Design the central link of a crawling, swimming robot, three a year, with hinge axes along y at x = ±61 mm, z = 0. At each end, on opposite sides (-y at x = -61, +y at x = 61), a servo arm 3.5 mm thick (13.5 mm wide at the hub, 8 at the tip) drives the link with up to 2.5 N m through M3 holes 18 and 27 mm from the axis, its outer face at 25.5 mm from the centre plane; across from it a bearing cheek is screwed on from below, 26 mm from the axis and 17.5 and 26.5 mm off centre, and between them a servo ear sweeps a 20 mm radius. The link also carries a pump along x at z = 9 (motor 29 mm across, head 34 mm across from x = 8 to 29, jacket included), its clamp (5 mm ears, two 2.9 x 13 mm tapping screws at x = 1.7, y = ±21.6), a 56 x 35 mm float taped on each side, and a swinging module that comes to rest at x = 31, y = -8, z = 22, and it must take 50 N knocks on its sides.

The link ties two drives, a pump and two floats together, so I build it up from one floor, 80 x 128 x 3.5 mm, that stops 21 mm from each axis to clear the servo ear. It is printed in PETG on that floor, with supports only under the guards' bars.

At stall the two arm screws, 9 mm apart, would carry 2500 / 9 = 278 N each. Each arm therefore slides into a tapered sheath with 0.1 mm of play, which takes the torque on its flanks, and webs tie the bracket to the side wall.

The 5 mm walls also back the floats and take the pump clamp's screws. A 12 mm long half-round cradle holds the motor. In front of the pump's head stands a post, braced across the floor, on which the module rests. Guards 4 mm thick stand 35 mm outside the walls and keep the floats in; slots in the floor pass their tape.

The part in FreeCAD (millimetres):

```python
"""Middle frame. Trunk: a floor, two walls, the pump's cradle, two horn brackets and two guards."""

import math
import FreeCAD as App
import Part
from FreeCAD import Vector

MIDDLE = 122  # axis to axis, trunk
SOLE = -12  # underside of every link
FLOOR_T = 3.5
FLOOR = SOLE + FLOOR_T
HEEL = 21  # the floor starts this far from each axis, clear of the servo's outer ear
SERVO_W = 20
POCKET_PLAY = 0.3
HORN_FACE = 25.5  # from the middle plane
HORN_HUB_D = 13.5
HORN_TIP_D = 8
HORN_HOLES = (18, 27)
BRACKET_T, BRACKET_FROM, BRACKET_TO, BRACKET_TOP, BRACKET_R = 4, 11.5, 31.5, 8, 8.4
SHEATH_SLOT, SHEATH_WALL, SHEATH_TO, SHEATH_PLAY = 4.5, 1.6, 27, 0.1  # behind a bracket; it takes the horn's torque by the flanks
TAB_L = 10
TAB_SCREWS = [(HEEL + TAB_L / 2, y) for y in (17.5, 26.5)]
WALL_IN, WALL_OUT, WALL_HALF = 20, 25, 29.5
WALL_TOP = SERVO_W / 2
COVE_R, COVE_FROM = 3, 19  # blends a wall into the floor, at each side of a float
GUARD_T, GUARD_R, GUARD_TOP, GUARD_BAR = 4, 31, 15, 5.5
WINDOW_BOTTOM = -8
GUARD_FOOT = 22  # half of a guard's root, which fills the sharp crevice at the floor
FLOAT_D = 56
FLOAT_Z = 16.5
FLOAT_T = 35  # gives the reserve that keeps it upright in the water while it bends
WIDTH = 2 * (WALL_OUT + FLOAT_T + GUARD_T)
FLOAT_FLAT = math.sqrt((FLOAT_D / 2) ** 2 - (FLOAT_Z - FLOOR) ** 2)  # half of the flat that it stands on
FLOAT_Y = WALL_OUT + FLOAT_T / 2
TAPE_W = 18
LIGHTENING_L, LIGHTENING_W = 18, FLOAT_T - 6  # windows in the floor, under the floats and the pump
PUMP_X = 9
PUMP_Z = 9
MOTOR_D = 27
PUMP_HEAD_L = 20
JACKET_T = 1
JACKET_R = MOTOR_D / 2 + JACKET_T
CLAMP_L = 12
CLAMP_EAR_T = 5
CLAMP_SCREW_Y = 21.6
CLAMP_X = PUMP_X - JACKET_T - POCKET_PLAY - CLAMP_L / 2
CLAMP_SCREW_L = 13
CLAMP_PILOT = 2.3
POST_TOP, POST_W, GUSSET_H, GUSSET_T = 26, 8, 12, 4  # the post in front of the pump's head, and its brace across the floor
MODULE_AT, MODULE_DIP = (21.5, -12, 41.5), 14
MODULE = App.Placement(Vector(*MODULE_AT), App.Rotation(Vector(0, 1, 0), MODULE_DIP))
SLEEVE_L = 67
SLEEVE_W = 22
SKID_TOP, SKID_X, SKID_Z = -6.3, 54, -14  # the slope under the plug, on which the battery lifts the module
KEEL_Y = 4
PIVOT_X = -17
PIVOT_Z = -12.5
PIVOT_R = 5.7
M3_CLEAR = 3.4
SINK_D = 6.8
LEAD_IN = 0.4
END_FOR_END = [0, 180]

X, Y, Z = Vector(1, 0, 0), Vector(0, 1, 0), Vector(0, 0, 1)


def turned(shape, angle):
    """A copy turned about the middle of the trunk."""
    return shape.rotated(Vector(0, 0, 0), Z, angle)


def side(x, z):
    """A point of the side view."""
    return Vector(x, 0, z)


def line(a, b):
    return Part.LineSegment(a, b).toShape()


def arc(a, b, c):
    return Part.Arc(a, b, c).toShape()


def span(x0, x1, y0, y1, z0, z1):
    """A box between two corners."""
    return Part.makeBox(x1 - x0, y1 - y0, z1 - z0, Vector(x0, y0, z0))


def outline(points, radii=None):
    """A polygon in the side view, with the corners named in radii (index: radius) rounded."""
    radii = radii or {}
    points = [side(x, z) for x, z in points]
    corners = []
    for index, point in enumerate(points):
        if index not in radii:
            corners.append((point,))
            continue
        radius = radii[index]
        back = (points[index - 1] - point).normalize()
        ahead = (points[(index + 1) % len(points)] - point).normalize()
        half = back.getAngle(ahead) / 2
        reach = radius / math.tan(half)
        middle = point + (back + ahead).normalize() * (radius / math.sin(half) - radius)
        corners.append((point + back * reach, middle, point + ahead * reach))
    edges = []
    for index, corner in enumerate(corners):
        edges.append(line(corners[index - 1][-1], corner[0]))
        if len(corner) == 3:
            edges.append(arc(*corner))
    return Part.Face(Part.Wire(edges))


def prism(face, y0, y1):
    """A side view drawn out from y0 to y1."""
    return face.translated(Vector(0, y0, 0)).extrude(Vector(0, y1 - y0, 0))


def bore(d, depth, at):
    """A hole down from a point, with its lead-in."""
    lead_in = Part.makeCone(d / 2, d / 2 + LEAD_IN, LEAD_IN, at - Z * LEAD_IN)
    return lead_in.fuse(Part.makeCylinder(d / 2, depth - LEAD_IN, at - Z * depth))


def countersunk(depth, at):
    """The hole for an ISO 10642 M3 screw, up from a point."""
    cone = (SINK_D - M3_CLEAR) / 2
    sink = Part.makeCone(SINK_D / 2, M3_CLEAR / 2, cone, at)
    return sink.fuse(Part.makeCylinder(M3_CLEAR / 2, depth - cone, at + Z * cone))


def guards():
    """The two D-shaped plates that keep the floats on a floor."""
    y0, y1 = WIDTH / 2 - GUARD_T, WIDTH / 2
    window = Part.makeCylinder(GUARD_R - GUARD_BAR, GUARD_T, Vector(0, y0, GUARD_TOP), Y)
    window = window.common(span(-GUARD_R, GUARD_R, y0, y1, WINDOW_BOTTOM, GUARD_TOP - GUARD_BAR))
    for z, radius in ((GUARD_TOP - GUARD_BAR, 3), (WINDOW_BOTTOM, 12)):
        corners = [e for e in window.Edges if abs(e.Length - GUARD_T) < 1e-4 and abs(e.CenterOfMass.z - z) < 1e-4]
        window = window.makeFillet(radius, corners)

    foot = GUARD_TOP - math.sqrt(GUARD_R ** 2 - GUARD_FOOT ** 2)
    waist = math.sqrt(GUARD_R ** 2 - GUARD_TOP ** 2)  # half of the plate's width at z = 0
    plate = Part.Face(Part.Wire([
        line(side(-GUARD_R, GUARD_TOP), side(GUARD_R, GUARD_TOP)),
        arc(side(GUARD_R, GUARD_TOP), side(waist, 0), side(GUARD_FOOT, foot)),
        line(side(GUARD_FOOT, foot), side(GUARD_FOOT, SOLE)),
        line(side(GUARD_FOOT, SOLE), side(-GUARD_FOOT, SOLE)),
        line(side(-GUARD_FOOT, SOLE), side(-GUARD_FOOT, foot)),
        arc(side(-GUARD_FOOT, foot), side(-waist, 0), side(-GUARD_R, GUARD_TOP)),
    ]))
    guard = prism(plate, y0, y1).cut(window)
    return [turned(guard, turn) for turn in END_FOR_END]


def floor_plate(x0, x1):
    """A link's floor, with rounded ends."""
    return prism(outline([(x0, SOLE), (x1, SOLE), (x1, FLOOR), (x0, FLOOR)], {0: 1, 1: 1}), -WIDTH / 2, WIDTH / 2)


def coves():
    """The blends along the outer foot of both walls."""
    solids = []
    for x in (COVE_FROM, -WALL_HALF):
        corner = Vector(x, WALL_OUT, FLOOR)
        low, high = corner + Y * COVE_R, corner + Z * COVE_R
        middle = corner + (Y + Z) * (COVE_R * (1 - math.sqrt(0.5)))
        profile = Part.Face(Part.Wire([line(corner, low), arc(low, middle, high), line(high, corner)]))
        solids.append(profile.extrude(X * (WALL_HALF - COVE_FROM)))
    return [turned(solid, turn) for turn in END_FOR_END for solid in solids]


def strap_slots():
    """Four slots for the float straps, and a window under each float."""
    slot = span(FLOAT_FLAT - 0.2, FLOAT_FLAT + 1.8, FLOAT_Y - TAPE_W / 2 - 0.5, FLOAT_Y + TAPE_W / 2 + 0.5, SOLE, FLOOR)
    slots = [turned(slot.translated(Vector(0, y, 0)), turn) for turn in END_FOR_END for y in (0, -2 * FLOAT_Y)]
    return slots + [floor_window(0, y) for y in (-FLOAT_Y, FLOAT_Y)]


def floor_window(x, y):
    window = span(x - LIGHTENING_L / 2, x + LIGHTENING_L / 2, y - LIGHTENING_W / 2, y + LIGHTENING_W / 2, SOLE, FLOOR)
    return window.makeFillet(3, [e for e in window.Edges if abs(e.Length - FLOOR_T) < 1e-4])


def horn_outline(play=0):
    """A horn's tapered arm, along +x from its axis."""
    lean = math.asin((HORN_HUB_D - HORN_TIP_D) / 2 / HORN_HOLES[1])
    hub, tip = HORN_HUB_D / 2 + play, HORN_TIP_D / 2 + play
    (x0, z0), (x1, z1) = [(x + r * math.sin(lean), r * math.cos(lean)) for x, r in ((0, hub), (HORN_HOLES[1], tip))]
    return Part.Face(Part.Wire([
        arc(side(x0, z0), side(-hub, 0), side(x0, -z0)),
        line(side(x0, -z0), side(x1, -z1)),
        arc(side(x1, -z1), side(HORN_HOLES[1] + tip, 0), side(x1, z1)),
        line(side(x1, z1), side(x0, z0)),
    ]))


def horn_bracket(tail):
    """The upright that a horn is screwed to, about its joint's axis, with the sheath that the arm slides into; tail is what braces it."""
    upright = outline([(BRACKET_FROM, SOLE), (BRACKET_TO, SOLE), (BRACKET_TO, BRACKET_TOP), (BRACKET_FROM, BRACKET_TOP)], {0: 1, 2: BRACKET_R, 3: 2})
    plate = prism(upright, -HORN_FACE - BRACKET_T, -HORN_FACE).fuse(tail)
    for x in HORN_HOLES:
        plate = plate.cut(Part.makeCylinder(M3_CLEAR / 2, BRACKET_T, Vector(x, -HORN_FACE - BRACKET_T, 0), Y))
    sheath_end = SHEATH_SLOT + SHEATH_WALL - HORN_FACE
    sheath = prism(upright, -HORN_FACE, sheath_end).common(span(0, SHEATH_TO, -HORN_FACE, sheath_end, SOLE, BRACKET_TOP))
    return plate.fuse(sheath.cut(horn_room())).removeSplitter()


def horn_room():
    return prism(horn_outline(SHEATH_PLAY), -HORN_FACE, SHEATH_SLOT - HORN_FACE)


def bracket_web(start, y0, y1):
    """The web, about the joint's axis, that ties a bracket to the trunk's wall round the float."""
    web = span(start, MIDDLE / 2 - FLOAT_FLAT - 4, y0, y1, FLOOR, BRACKET_TOP)
    return web.cut(Part.makeCylinder(FLOAT_D / 2 + 1, y1 - y0, Vector(MIDDLE / 2, y0, FLOAT_Z), Y))


def cheek_holes():
    """Two countersunk holes for a cheek, about its joint's axis."""
    return [countersunk(FLOOR_T, Vector(x, y, SOLE)) for x, y in TAB_SCREWS]


def keel_outline():
    """The skid of the module's keel, from the side."""
    return outline([(PIVOT_X, PIVOT_Z - PIVOT_R), (SKID_X, SKID_Z), (SLEEVE_L, SKID_TOP), (1, SKID_TOP)])


solids = guards() + coves()
holes = []
wall = prism(outline([(-WALL_HALF, FLOOR), (WALL_HALF, FLOOR), (WALL_HALF, WALL_TOP), (-WALL_HALF, WALL_TOP)], {2: 2, 3: 2}), WALL_IN, WALL_OUT)
bracket = horn_bracket(bracket_web(HEEL, -HORN_FACE - BRACKET_T, -HORN_FACE))
web = bracket_web(MIDDLE / 2 - WALL_HALF, -HORN_FACE, -WALL_OUT)
fork = Vector(-MIDDLE / 2, 0, 0)
for turn in END_FOR_END:
    solids.append(turned(wall, turn))
    solids += [turned(solid.translated(fork), turn) for solid in (bracket, web)]
    holes += [turned(hole.translated(fork), turn) for hole in cheek_holes()]

# cradle for the pump's motor
x = CLAMP_X - CLAMP_L / 2
rim = Part.makePolygon([Vector(x, y, z) for y, z in (
    (-JACKET_R, PUMP_Z), (-JACKET_R - LEAD_IN, WALL_TOP), (-WALL_IN, WALL_TOP), (-WALL_IN, FLOOR),
    (WALL_IN, FLOOR), (WALL_IN, WALL_TOP), (JACKET_R + LEAD_IN, WALL_TOP), (JACKET_R, PUMP_Z))])
seat = arc(Vector(x, JACKET_R, PUMP_Z), Vector(x, 0, PUMP_Z - JACKET_R), Vector(x, -JACKET_R, PUMP_Z))
solids.append(Part.Face(Part.Wire(rim.Edges + [seat])).extrude(X * CLAMP_L))

stop, keel_y = PUMP_X + PUMP_HEAD_L + 0.4, MODULE_AT[1] + KEEL_Y  # the pump's head stands between the cradle and this post, on which the module's keel rests
post = prism(outline([(stop, FLOOR), (stop + 7, FLOOR), (stop + 4, POST_TOP), (stop + 0.8, POST_TOP), (stop, PUMP_Z)]), keel_y - POST_W / 2, keel_y + POST_W / 2)
keel = prism(keel_outline(), -SLEEVE_W / 2, SLEEVE_W / 2).translated(Vector(0, 0, -0.1))
solids.append(post.cut(keel.transformed(MODULE.toMatrix())))
gusset = Part.makePolygon([Vector(stop, y, z) for y, z in (
    (keel_y, FLOOR), (WALL_IN - 1, FLOOR), (WALL_IN - 1, FLOOR + 2), (keel_y, FLOOR + GUSSET_H), (keel_y, FLOOR))])
solids.append(Part.Face(gusset).extrude(X * GUSSET_T))

holes += [floor_window(CLAMP_X + way * (CLAMP_L + LIGHTENING_L + 2) / 2, 0) for way in (-1, 1)]
for y in (-CLAMP_SCREW_Y, CLAMP_SCREW_Y):
    holes.append(bore(CLAMP_PILOT, CLAMP_SCREW_L - CLAMP_EAR_T + 1, Vector(CLAMP_X, y, WALL_TOP)))
holes += strap_slots()

frame = floor_plate(HEEL - MIDDLE / 2, MIDDLE / 2 - HEEL).multiFuse(solids).removeSplitter()
for hole in holes:
    frame = frame.cut(hole)

result = frame.removeSplitter()
Part.show(result)
```
